The top rotor of a 34 g flying toy needs a hub. Its datum is where the mast meets the blade holder's tilt axis. A 1.2 mm shaft enters from below and ends at +7.5 mm; its notch, 0.3 mm deep and 1.1 mm wide, is centred at +5 mm for a 1 x 3.6 mm headed pin. A loose sleeve, 3.1 mm across, bears on the hub at -5.8 mm and sets the shaft's end float of 0.3 mm, also in damp rooms. The holder tilts about the blade line in 1.6 mm bearings that reach 4.9 mm out. At +10 mm a balance bar tilts on two 1 mm pins, whose tips end 1.2 mm from the axis; seen from above, their line stands 30° clockwise from square to the blades. The holder's cap passes over from above with a 5.2 mm hole. Jam torque is 13.5 mN m. The toy also hangs from this part by a thread. Make 200,000 a year.

One moulding can hold both tilt axes, the shaft and the thread. I choose acetal because nylon would swell in damp air and eat into the 0.3 mm float.

- **Shaft:** the 1.25 mm bore is blind at +7.5 mm. When the shaft meets the floor, its notch lines up with the 0.98 mm cross hole.
- **Cross pin:** it lies 0.8 mm off the axis. The body swells to 4.6 mm there, which leaves 1.0 mm of wall outside the hole instead of 0.56 mm.
- **Holder:** two domed trunnions, 1.4 mm in diameter, reach 4.7 mm from the axis.
- **Bar:** two bosses, 2.3 mm in diameter, have blind 1.15 mm holes in which the pin tips turn. Their corners lie within a 5.0 mm circle, so the cap passes.
- **Thread:** a flat loop, 1.2 mm thick, ends at +18 mm and has an opening of 1.4 x 4.4 mm.

The part in FreeCAD (millimetres):

```python
"""Upper hub."""

import math
import FreeCAD as App
import Part
from FreeCAD import Vector

HUB_DRAFT = 0.55
PRESS = 0.05
PIN_PRESS = 0.02
SLIP = 0.15
RUN = 0.2
LEAD_IN = 0.3
BAR_RISE = 10
UPPER = -1
SHAFT_D = 1.2
HUB_D = 3.8
HUB_FOOT = 5.8
UPPER_FOOT_D, UPPER_HEAD, LOOP_TOP, LOOP_W, LOOP_T = 3.4, 12, 18, 3.4, 1.2
BULGE_D, BULGE_L, BULGE_Z = 4.6, 4.4, 5  # the upper hub swells round its cross pin
SHAFT_GRIP = 10
SHAFT_IN_HUB = 7.5
NOTCH = 0.3
TRUNNION_D, TRUNNION_REACH = 1.4, 4.7
HOLDER_HALF = 1.75
BAR_LEAD = 30
RING_BOSS = 4.8
PIVOT_D = 1
PIVOT_L = 3.6
PIVOT_BOSS_D = 2.3
PIVOT_BOSS = 2.2
CROSS_PIN_AT = Vector(SHAFT_D / 2 - NOTCH + PIVOT_D / 2, HUB_D / 2, BULGE_Z)  # under its head
PIVOT_HOLE_D = PIVOT_D - PIN_PRESS
PIVOT_HEAD_D = 1.6

X, Y, Z = Vector(1, 0, 0), Vector(0, 1, 0), Vector(0, 0, 1)


def lead_in(part, radius, size, ends=None):
    """Chamfers the mouths of the bore or spigot of that radius on the Z axis, or those at the given heights."""
    circles = [e for e in part.Edges if isinstance(e.Curve, Part.Circle)]
    mouths = [e for e in circles if abs(e.Curve.Radius - radius) < 1e-4 and math.hypot(e.Curve.Center.x, e.Curve.Center.y) < 1e-4]
    return part.makeChamfer(size, [e for e in mouths if ends is None or any(abs(e.Curve.Center.z - z) < 1e-4 for z in ends)])


def hub_d(z):
    """The body's diameter at z, but for the bulge and the slimmer foot: it is widest at the holder's axis, and has draft toward both ends."""
    return HUB_D - 2 * abs(z) * math.tan(math.radians(HUB_DRAFT))


def hub_pivots():
    """The two blind holes for the bar's pivot pins; a hub is drawn with them along Y."""
    start = RING_BOSS - PIVOT_L - RUN
    return [Part.makeCylinder((PIVOT_D + SLIP) / 2, HUB_D, Vector(0, side * start, BAR_RISE), Vector(0, side, 0)) for side in (1, -1)]


def hub_arms(sense):
    """The domed trunnions of the holder, and the bosses of the bar's pivots."""
    r = TRUNNION_D / 2
    straight = TRUNNION_REACH - r
    bend = r * math.sqrt(0.5)
    tip, far_tip = Vector(TRUNNION_REACH, 0, 0), Vector(-TRUNNION_REACH, 0, 0)
    shoulder, far_shoulder = Vector(straight, r, 0), Vector(-straight, r, 0)
    profile = Part.Wire([
        Part.LineSegment(far_tip, tip).toShape(),
        Part.Arc(tip, Vector(straight + bend, bend, 0), shoulder).toShape(),
        Part.LineSegment(shoulder, far_shoulder).toShape(),
        Part.Arc(far_shoulder, Vector(-straight - bend, bend, 0), far_tip).toShape(),
    ])
    trunnions = Part.Face(profile).revolve(Vector(), X, 360)
    trunnions.rotate(Vector(), Z, -sense * BAR_LEAD)
    bosses = Part.makeCylinder(PIVOT_BOSS_D / 2, 2 * PIVOT_BOSS, Vector(0, -PIVOT_BOSS, BAR_RISE), Y)
    return [trunnions, bosses]


def upper_hub_bore():
    """It slides on until the shaft meets its floor, which brings the notch to the cross pin's hole."""
    r = (SHAFT_D + PRESS) / 2
    points = [(0, -HUB_FOOT), (r + LEAD_IN, -HUB_FOOT), (r, SHAFT_IN_HUB - SHAFT_GRIP), (r, SHAFT_IN_HUB), (0, SHAFT_IN_HUB), (0, -HUB_FOOT)]
    profile = Part.makePolygon([Vector(x, 0, z) for x, z in points])
    return Part.Face(profile).revolve(Vector(), Z, 360)


def upright_ellipse(half_width, half_height, z):
    """An ellipse on the XZ plane, centred on the Z axis at that height."""
    ellipse = Part.Ellipse(Vector(0, 0, z + half_height), Vector(half_width, 0, z), Vector(0, 0, z))
    return Part.Face(Part.Wire(ellipse.toShape()))


low, high = ((hub_d(z) / 2, z) for z in (BULGE_Z - BULGE_L / 2, BULGE_Z + BULGE_L / 2))
points = [high, (hub_d(UPPER_HEAD) / 2, UPPER_HEAD), (0, UPPER_HEAD), (0, -HUB_FOOT), (UPPER_FOOT_D / 2 - 0.04, -HUB_FOOT),
          (UPPER_FOOT_D / 2, -HOLDER_HALF - 1), *[(hub_d(z) / 2, z) for z in (-HOLDER_HALF - 0.6, 0)], low]
points = [Vector(x, 0, z) for x, z in points]
bulge = Part.Arc(points[-1], Vector(BULGE_D / 2, 0, BULGE_Z), points[0]).toShape()
profile = Part.Wire(Part.makePolygon(points).Edges + [bulge])
hub = Part.Face(profile).revolve(Vector(), Z, 360)
hub = lead_in(hub, hub_d(UPPER_HEAD) / 2, 0.2, [UPPER_HEAD])

# hanging loop
outline = upright_ellipse(LOOP_W / 2, LOOP_TOP - UPPER_HEAD, UPPER_HEAD)
eye = upright_ellipse(LOOP_W / 2 - 1, (LOOP_TOP - UPPER_HEAD) / 2 - 0.8, (UPPER_HEAD + LOOP_TOP) / 2 - 0.4)
ring = outline.cut(eye)
loop = ring.extrude(Y * (LOOP_T / 2)).fuse(ring.extrude(Y * (-LOOP_T / 2)))
loop = loop.cut(Part.makeBox(2 * LOOP_W, 2 * LOOP_T, LOOP_TOP, Vector(-LOOP_W, -LOOP_T, UPPER_HEAD - 0.6 - LOOP_TOP)))

hub = hub.multiFuse([loop, *hub_arms(UPPER)]).removeSplitter()

# the cross pin's hole grazes the bore, and its head has a flat seat
pin_hole = Part.makeCylinder(PIVOT_HOLE_D / 2, 2 * HUB_D, Vector(CROSS_PIN_AT.x, -HUB_D, CROSS_PIN_AT.z), Y)
pin_seat = Part.makeCylinder((PIVOT_HEAD_D + RUN) / 2, 1, CROSS_PIN_AT, Y)
for tool in [pin_hole, pin_seat, upper_hub_bore(), *hub_pivots()]:
    hub = hub.cut(tool)

result = hub
Part.show(result)
```
